This part bolts a small stepper motor to its machine and carries the front bearing. Depths run back from the mounting face, in mm.

- Machine: NEMA 23 face 57.15 square, spigot 38.1 x 1.6, four 5 holes on a 47.1 square; 7 wide bolt heads enter from behind.
- Stator: end face at 12, bore 34.00. The rotor starts at 14 and runs with a 0.10 gap.
- Four M3 clamping screws at (-16, 26) and every 90°; heads 5.1 x 2.4, seated at 3.3.
- Bearing 22 x 7, sliding, front face at 3.0. A washer 20.6 across pushes it back with 60 N and needs 1.6 of depth. A hard pull must land the ring after 0.45.
- Windings stand out of the stator between radii 17.75 and 25.9, by up to 8.0.
- Shaft 8; 102 N sideways at the bearing; 2 N m.
- 20,000 a year.

The 0.10 mm gap decides this part: the bearing must be concentric with the stator's bore. A hub of 33.98 mm therefore enters that bore by 1.2 mm, and it is turned in the same chucking as the 22.02 mm bearing seat.

The rest is die-cast A380, with draft on the walls that stay as cast and extra metal only where the lathe cuts. The hub would be 6 mm thick, so six curved pockets 2.4 mm wide thin it to walls that cast soundly. A ring-shaped pocket 8.5 mm deep clears the windings.

The seat ends 2.55 mm behind the mounting face, which gives the bearing its 0.45 mm of travel. Inside that step a 20.6 mm recess goes 1.15 mm deeper and holds the washer at 1.6 mm.

The flange is 5 mm thick, with the corners behind it cut away for the bolt heads. The clamping screws sit in 8 mm wide pockets, open at the edge, with their heads 0.9 mm below the face.

CAD program (CadQuery, mm):

```python
"""Front bell.

Z = 0 lies in the mounting face and Z points to the machine, so depths are negative here. Seen from the machine, X is to the right and Y up.
"""

import math
import cadquery as cq

FRAME, FLANGE_T, FLANGE_R = 57.15, 5, 2.5
HALF = FRAME / 2
MOUNT_PITCH, MOUNT_D, MOUNT_EDGE = 47.1, 5, 0.2
SPIGOT_D, SPIGOT_H, UNDERCUT_W, UNDERCUT_FLOOR, UNDERCUT_DEPTH = 38.1, 1.6, 1.2, 0.25, 0.1
DISH_D, DISH_DEPTH, SHAFT_HOLE_D = 27.4, 1, 10.5
FRONT_L = 12
RELIEF, RELIEF_R, CORNER_R = 18.8, 4.5, 2
TIE_X, TIE_Y, TIE_POCKET_W, TIE_POCKET_DEPTH = -16, 26, 8, 3.3
TIE_HOLE_D = 3.2
STOCK, CAST_DRAFT, CORE_DRAFT = 0.4, 1, 2.5
FRONT_WALL = 3.5
POCKET_R = 26.5
HUB_R = 17.25
REGISTER_H, REGISTER_L, REGISTER_PLAY = 1.2, 1.45, 0.02
KIDNEY_R, KIDNEY_W, KIDNEY_DEPTH = 13.9, 2.4, 6
LEAD_IN = 0.3
SHEET = 0.5
STACK_TOL = SHEET / 2  # the stator is a stack of such sheets, and its length may be off by half a sheet
POLES = 6
BORE_D = 34
ROTOR_START = FRONT_L + 2  # 0.8 behind the hub's end, which is more than FLOAT
COLLAR_L = 4
BEARING_D = 22
BEARING_W = 7
SEAT_D = BEARING_D + 0.02
FRONT_BEARING = ROTOR_START - COLLAR_L - BEARING_W
WAVE_D = 20.6
WAVE_GAP = 1.6
FLOAT = STACK_TOL + 0.2
FRONT_SEAT, WAVE_RECESS = FRONT_BEARING - FLOAT, WAVE_GAP - FLOAT
# Half-section plane whose heights count from the bell's rim toward the stator
FROM_RIM = cq.Plane(origin=(0, 0, -FRONT_L), xDir=(1, 0, 0), normal=(0, 1, 0))


def turned(point, angle):
    """A point of the XY plane, turned about the shaft."""
    c, s = math.cos(math.radians(angle)), math.sin(math.radians(angle))
    return (point[0] * c - point[1] * s, point[0] * s + point[1] * c)


def lean(length, angle):
    return length * math.tan(math.radians(angle))


def rounded(plane, points, radii):
    """A closed outline through the points, each corner rounded to its radius."""
    outline = cq.Workplane(plane)
    corners = [cq.Vector(*p) for p in points]
    for i, (corner, radius) in enumerate(zip(corners, radii)):
        back = (corners[i - 1] - corner).normalized()
        ahead = (corners[(i + 1) % len(corners)] - corner).normalized()
        half = back.getAngle(ahead) / 2
        start = corner + back * (radius / math.tan(half))
        outline = outline.lineTo(start.x, start.y) if i else outline.moveTo(start.x, start.y)
        if radius:
            middle = corner + (back + ahead).normalized() * (radius / math.sin(half) - radius)
            end = corner + ahead * (radius / math.tan(half))
            outline = outline.threePointArc((middle.x, middle.y), (end.x, end.y))
    return outline.close()


def section(points, radii, plane="XZ"):
    """Half a section through the axis, from (radius, height) points, revolved."""
    return rounded(plane, points, radii).revolve(360, (0, 0), (0, 1))


QUARTERS = (0, 90, 180, 270)
SLOT_ANGLES = [k * 360 / POLES for k in range(POLES)]
TIES = [turned((TIE_X, TIE_Y), a) for a in QUARTERS]
MOUNTS = [turned((MOUNT_PITCH / 2, MOUNT_PITCH / 2), a) for a in QUARTERS]


def body_outline(plane):
    """The square with its corners relieved for the mounting bolts."""
    corners = [turned(p, a) for a in QUARTERS for p in ((HALF, RELIEF), (RELIEF, RELIEF), (RELIEF, HALF))]
    return rounded(plane, corners, [CORNER_R, RELIEF_R, CORNER_R] * 4)


def coil_pocket(depth):
    """The ring-shaped room for the end turns, from the bell's rim inward."""
    slope = lean(depth + REGISTER_H, CORE_DRAFT)
    return section([(HUB_R, REGISTER_H), (HUB_R + slope, -depth), (POCKET_R - slope, -depth), (POCKET_R, REGISTER_H)],
                   [0, 1, 1, 0], FROM_RIM)


def kidney():
    """One drafted hub pocket, an arc of 42 degrees with round ends, starting on the X axis."""
    mouth = -FRONT_L - REGISTER_H
    floor = mouth + KIDNEY_DEPTH
    wide = KIDNEY_W / 2
    narrow = wide - lean(KIDNEY_DEPTH, 3)
    middle = (
        cq.Workplane("XZ")
        .polyline([(KIDNEY_R - wide, mouth), (KIDNEY_R + wide, mouth), (KIDNEY_R + narrow, floor), (KIDNEY_R - narrow, floor)])
        .close()
        .revolve(42, (0, 0), (0, 1))
    )
    first_end = (
        cq.Workplane("XZ")
        .polyline([(KIDNEY_R, mouth), (KIDNEY_R + wide, mouth), (KIDNEY_R + narrow, floor), (KIDNEY_R, floor)])
        .close()
        .revolve(180, (KIDNEY_R, 1), (KIDNEY_R, 0))
    )
    last_end = first_end.rotate((KIDNEY_R, 0, 0), (KIDNEY_R, 0, 1), 180).rotate((0, 0, 0), (0, 0, 1), 42)
    return middle.union(first_end).union(last_end)


def front_bell_casting():
    dish_floor = SPIGOT_H - DISH_DEPTH
    flange_back = cq.Plane.XY(origin=(0, 0, -FLANGE_T))
    flange = rounded(flange_back, [turned((HALF, HALF), a) for a in QUARTERS], [FLANGE_R] * 4).extrude(FLANGE_T + STOCK, taper=CAST_DRAFT)
    body = body_outline(flange_back).extrude(-(FRONT_L + STOCK - FLANGE_T), taper=CAST_DRAFT)
    hub = cq.Workplane("XY", origin=(0, 0, -FRONT_L)).circle(HUB_R + 1).extrude(-REGISTER_H)
    casting = flange.union(body).union(hub)

    tie_pocket = (
        cq.Workplane("XY", origin=(TIE_X, TIE_Y + TIE_POCKET_W / 2, STOCK))
        .slot2D(2 * TIE_POCKET_W, TIE_POCKET_W, 90)
        .extrude(-(TIE_POCKET_DEPTH + STOCK), taper=3)
        .faces("<Z")
        .edges()
        .fillet(0.5)
    )
    for angle in QUARTERS:
        casting = casting.cut(tie_pocket.rotate((0, 0, 0), (0, 0, 1), angle))

    # Spigot with its dished face
    spigot = SPIGOT_D / 2 + STOCK
    casting = casting.union(
        section([(0, 0), (spigot + 0.1, 0), (spigot, SPIGOT_H), (DISH_D / 2, SPIGOT_H), (DISH_D / 2 - DISH_DEPTH, dish_floor), (0, dish_floor)],
                [0, 0, 0, 1, 1, 0])
    )

    casting = casting.cut(coil_pocket(FRONT_L - FRONT_WALL))
    hub_pocket = kidney()
    for angle in SLOT_ANGLES:
        casting = casting.cut(hub_pocket.rotate((0, 0, 0), (0, 0, 1), angle + 9))
    return casting


def bell_cuts(bell, seat, hole, through):
    """The bell with the lathe's cuts from the stator's side: rim, register, bearing seat and shaft hole."""
    register, foot = (BORE_D - REGISTER_PLAY) / 2, REGISTER_H - REGISTER_L
    rim = section([(register - LEAD_IN, REGISTER_H), (register, REGISTER_H - LEAD_IN), (register, foot), (register + 2, foot),
                   (register + 2, 0), (FRAME, 0), (FRAME, REGISTER_H)], [0, 0, 0.2, 0, 0, 0, 0], FROM_RIM)
    bore = section([(0, REGISTER_H), (SEAT_D / 2 + LEAD_IN, REGISTER_H), (SEAT_D / 2, REGISTER_H - LEAD_IN), (SEAT_D / 2, -seat),
                    (hole / 2, -seat), (hole / 2, -through), (0, -through)], [0, 0, 0, 0.2, 0, 0, 0], FROM_RIM)
    return bell.cut(rim).cut(bore)


spigot = SPIGOT_D / 2
bell = bell_cuts(front_bell_casting(), FRONT_L - FRONT_SEAT, SHAFT_HOLE_D, FRONT_L + SPIGOT_H)

# Recess for the wave washer; the step round it stops the bearing
bell = bell.cut(cq.Workplane("XY", origin=(0, 0, -FRONT_SEAT)).circle(WAVE_D / 2).extrude(WAVE_RECESS))

# NEMA 23 face, spigot with its undercut, and bolt holes
bell = bell.cut(
    section([(spigot - LEAD_IN, SPIGOT_H), (spigot, SPIGOT_H - LEAD_IN), (spigot, -UNDERCUT_DEPTH), (spigot + UNDERCUT_FLOOR, -UNDERCUT_DEPTH),
             (spigot + UNDERCUT_W, 0), (FRAME, 0), (FRAME, SPIGOT_H)], [0, 0, 0.15, 0, 0, 0, 0])
)
bell = (
    bell.copyWorkplane(cq.Workplane("XY"))
    .pushPoints(MOUNTS)
    .cskHole(MOUNT_D, MOUNT_D + 2 * MOUNT_EDGE, 90)
    .copyWorkplane(cq.Workplane("XY"))
    .pushPoints(TIES)
    .hole(TIE_HOLE_D)
)

result = bell
```
